- Closes the upper part of a robot's elbow casting; a separate round cap closes the rest.
- Datum: elbow axis, on the casting's flat face.
- The face's edge runs round (x, y, radius) (27, 185, 5.6), (−114, 170, 20.6), (−106, 36, 28.6) and (−78, 2, 28.6), with a straight front edge at x = 32.6. The cover ends flush with it. From the last of these rounds the edge runs straight on until it touches the cap's circle; the casting's wall is 5 mm thick there, and a screw lug of 4.5 mm radius ends at (−56.8, −32.8). Inside the wall the casting is open.
- The cap is 64.6 mm in radius about the axis at the face, and leans in by 1°. No gap to it may exceed 2 mm.
- M3 threads: (−122, 163), (−123, 88), (−99, 16), (−55, 58), (12, 76), (14, 163).
- Between x = −107 and −42, y = 68 and 98, a moving harness slides along a 1.5 mm glide strip stuck inside the cover. It needs 4 mm free above the face.
- Dry, indoors. 400 a year.

The gap to the cap decides the outline. The cover's lower edge is a hollow arc of 65.2 mm radius, 0.6 mm from the cap at the face. The cap leans in by 1° and the cover's wall leans away by 2°, so the gap opens to little more than 1 mm at the top. Two narrow, rounded tips follow the cap round to the casting's edges. By itself the lower one, at (−60, −35.5), stops too soon: between its end, the cap and the casting's wall it leaves open a three-cornered hole some 6 mm long, which reaches 2.6 mm from the cap where 2 is allowed. So a tongue 2.5 mm thick lies on the face and runs 7 mm further, to where the wall itself meets the cap. It keeps 0.6 to 1 mm from the cap and ends flush with the casting's edge.

It is moulded in ABS with 2.5 mm walls, since a bent sheet couldn't follow both the arc and the crown. The roof curves one way only: about 6 mm high at the elbow axis, 11 mm at y = 130, then down again. Over the harness that leaves some 5 mm above the face with the glide strip in place, where 4 is asked.

Six wells with 3 mm seats take short M3 screws and sink their heads.

CAD program (CadQuery, mm):

```python
"""Elbow cover."""

import math
import cadquery as cq

ELBOW_SHIFT = 130
DRAFT = 2
COVER_WALL, COVER_SEAT, WELL_R, BOSS_R = 2.5, 3, 3.3, 5.2
CLEAR = {2.5: 2.9, 3: 3.4, 4: 4.5, 5: 5.5, 6: 6.6, 8: 9}


def polar(r, angle, about=(0, 0)):
    return (about[0] + r * math.cos(math.radians(angle)), about[1] + r * math.sin(math.radians(angle)))


ELBOW_FRONT = 34
ELBOW_TOP = 192
ELBOW_BACK = [(-114, 170, 22), (-106, 36, 30), (-78, 2, 30)]
ELBOW_COVER_RIM = [(-60, -35.5, 5.5), (0, 0, -63.8), (ELBOW_FRONT - 5.5, 63.5, 5.5), (ELBOW_FRONT - 7, ELBOW_TOP - 7, 7), *ELBOW_BACK]
ELBOW_TONGUE = [(-60, -35.5, 4), (-53.4, -41.5, 2.4)]  # from the lower tip along the cap, over a hole into the casting
ELBOW_CROWN = [(-60, 5.5), (0, 6), (60, 8.5), (ELBOW_SHIFT, 11), (200, 5)]
ELBOW_SCREWS = [(-122, 163), (-123, 88), (-99, 16), (-55, 58), (12, 76), (14, 163)]


def normals(circles):
    """The outward direction of each tangent of an outline, in radians."""
    return [math.atan2(b[1] - a[1], b[0] - a[0]) - math.acos((a[2] - b[2]) / math.dist(a[:2], b[:2])) for a, b in zip(circles, circles[1:] + circles[:1])]


def arcs(circles):
    """Start, middle and end of each arc of an outline."""
    out, found = normals(circles), []
    for k, (x, y, r) in enumerate(circles):
        sweep = (out[k] - out[k - 1]) % math.tau - (math.tau if r < 0 else 0)
        found.append([polar(r, math.degrees(out[k - 1] + part * sweep), (x, y)) for part in (0, 0.5, 1)])
    return found


def inset(circles, by, least=0.5):
    """The outline moved inward; corners keep a least radius."""
    out, moved = normals(circles), []
    for k, (x, y, r) in enumerate(circles):
        half = (out[k] - out[k - 1]) % math.tau / 2
        short = max(least - (r - by), 0) if r > 0 else 0
        moved.append((*polar(-short / math.cos(half), math.degrees(out[k - 1] + half), (x, y)), r - by + short))
    return moved


def outline(circles, z):
    bends = arcs(circles)
    sketch = cq.Workplane("XY", origin=(0, 0, z)).moveTo(*bends[-1][2])
    for start, middle, end in bends:
        sketch = sketch.lineTo(*start).threePointArc(middle, end)
    return sketch.close().val()


def drafted(circles, height):
    """A prism that is widest at its foot."""
    wires = [outline(inset(circles, z * math.tan(math.radians(DRAFT))), z) for z in (0, height)]
    return cq.Workplane(obj=cq.Solid.makeLoft(wires, True))


def spun(profile):
    """A solid of revolution about z from corners (r, z)."""
    return cq.Workplane("XZ").polyline(profile).close().revolve(360, (0, 0, 0), (0, 1, 0))


def hollow_with_wells(body, inside, screws, height):
    """Hollows a cover and sinks a well for each screw."""
    slope = math.tan(math.radians(1))
    lean = height * slope
    boss = spun([(0, -1), (BOSS_R - slope, -1), (BOSS_R + lean, height), (0, height)])
    well = spun([(0, 0), (CLEAR[3] / 2, 0), (CLEAR[3] / 2, COVER_SEAT), (WELL_R, COVER_SEAT), (WELL_R + lean, height + 1), (0, height + 1)])
    for x, y in screws:
        inside = inside.cut(boss.translate((x, y, 0)))
    body = body.cut(inside)
    for x, y in screws:
        body = body.cut(well.translate((x, y, 0)))
    return body


def roofed(rim, roof, edge, wall=0.0):
    """A drafted rim under a roof, with the edge between them rounded; with a wall, the room inside."""
    body = drafted(inset(rim, wall), 20).intersect(roof.translate((0, 0, -wall)))
    if edge > wall:
        sides = body.faces().filter(lambda f: f.BoundingBox().zmin < 1)
        body = sides.edges().filter(lambda e: e.BoundingBox().zmin > 1).fillet(edge - wall)
    return body


def elbow_roof():
    return (
        cq.Workplane("YZ")
        .spline(ELBOW_CROWN)
        .lineTo(ELBOW_CROWN[-1][0], -5)
        .lineTo(ELBOW_CROWN[0][0], -5)
        .close()
        .extrude(150)
        .mirror("YZ", union=True)
    )


rim, roof = inset(ELBOW_COVER_RIM, 1.4), elbow_roof()
part = roofed(rim, roof, 2.5).union(drafted(ELBOW_TONGUE, COVER_WALL))

result = hollow_with_wells(part, roofed(rim, roof, 2.5, COVER_WALL), ELBOW_SCREWS, 12)
```
